Where a quadcopter's leg meets its skid, two of these close face to face round both carbon tubes, and the same part must serve as either half. From the crossing of the tubes' axes, the skid, 20 mm outside, runs on through to both sides, and the leg, 25 mm outside and 23 mm inside, begins 11 mm up; both are drilled 3.2 mm through across the joint, the skid at the crossing and the leg at 30 mm. The leg leans 19° from upright, square to the skid. Landing pushes straight up with 130 N, shared by the skid's feet 137 mm to each side, on stones, wet grass and frozen ground. There are two joints to an aircraft, so 4,000 halves a year.

Each half is a shell with 3 mm walls that wraps half of both tubes. It grips the skid over 72 mm and the leg from 11 to 39 mm up. The halves stop 0.5 mm apart, so the screws squeeze the tubes and not each other.

Each foot lifts its end of the skid with 65 N, which bends the tube by 65 N x 101 mm = 6.6 N m where it leaves the shell. A web 2.5 mm thick fills the corners between leg and skid and carries this to the leg. As the leg leans, 130 N x sin 19° = 42 N of the push acts across the joint; the shells pass it on, and the screws, good for over 1,000 N each, hold them together.

Four M3 screws close the joint. Two pass through the drilled tubes and keep them from turning or pulling out; two sit in the web at ±20.5 mm. The part is symmetrical about the leg, so one mould makes both halves. Glass-filled nylon takes knocks, and the shape opens straight out of the mould without slides.

CAD program (CadQuery, mm):

```python
"""Tee half. Parted at z = 0; the skid runs along x and the leg along y."""

import math
import cadquery as cq

DRAFT = 0.6
TUBE_D = 25
SKID_D = 20
TEE_HALF, TEE_H, TEE_WALL, TEE_GAP, LEG_START = 36, 39, 3, 0.5, 11
TEE_SCREWS = {(0, 0): 12.5, (0, 30): 15, (-20.5, 18): 5.5, (20.5, 18): 5.5}  # place: height of the seat


def tan(degrees):
    return math.tan(math.radians(degrees))


def peg(at, d, z0, z1, draft=DRAFT):
    """A round boss or core pin of diameter d at z0 that narrows toward z1."""
    high = abs(z1 - z0)
    return cq.Solid.makeCone(d / 2, d / 2 - high * tan(draft), high, cq.Vector(*at, z0), cq.Vector(0, 0, z1 - z0))


skid, leg, low = SKID_D / 2 + TEE_WALL, TUBE_D / 2 + TEE_WALL, TEE_GAP / 2

tee = (
    cq.Workplane("XY")
    .polyline([(-TEE_HALF - 1.5, 0), (TEE_HALF + 1.5, 0), (TEE_HALF, skid), (-TEE_HALF, skid)])
    .close()
    .revolve(360, (0, 0, 0), (1, 0, 0))
)
tee = tee.union(
    cq.Workplane("XY")
    .polyline([(0, -1), (11.5, 0), (leg, 11), (leg, TEE_H), (0, TEE_H + 1.5)])
    .close()
    .revolve(360, (0, 0, 0), (0, 1, 0))
)
tee = tee.intersect(cq.Workplane("XY", origin=(0, 0, low)).box(100, 100, 20, centered=(True, True, False)))

tee = tee.union(
    cq.Workplane("XY", origin=(0, 0, low))
    .polyline([(-33, 11), (33, 11), (17.5, 29), (-17.5, 29)])
    .close()
    .extrude(2.5, taper=2)
)
for at, seat in TEE_SCREWS.items():
    if at[0]:
        tee = tee.union(peg(at, 8, low, seat, 1))
for at, seat in TEE_SCREWS.items():
    tee = tee.cut(peg(at, 7.4, seat, 20, -3))
tee = tee.union(peg((0, 0), 7.2, TEE_SCREWS[0, 0], SKID_D / 2 - 1, -3))

tee = tee.cut(cq.Workplane("YZ").circle(SKID_D / 2).extrude(40, both=True))
tee = tee.cut(
    cq.Workplane("XY")
    .polyline([(0, 3), (10.5, 5), (11, LEG_START - 0.1), (TUBE_D / 2, LEG_START), (TUBE_D / 2, 45), (0, 45)])
    .close()
    .revolve(360, (0, 0, 0), (0, 1, 0))
)
for at, seat in TEE_SCREWS.items():
    tee = tee.cut(peg(at, 3.2, seat, 0, -DRAFT))

result = tee
```
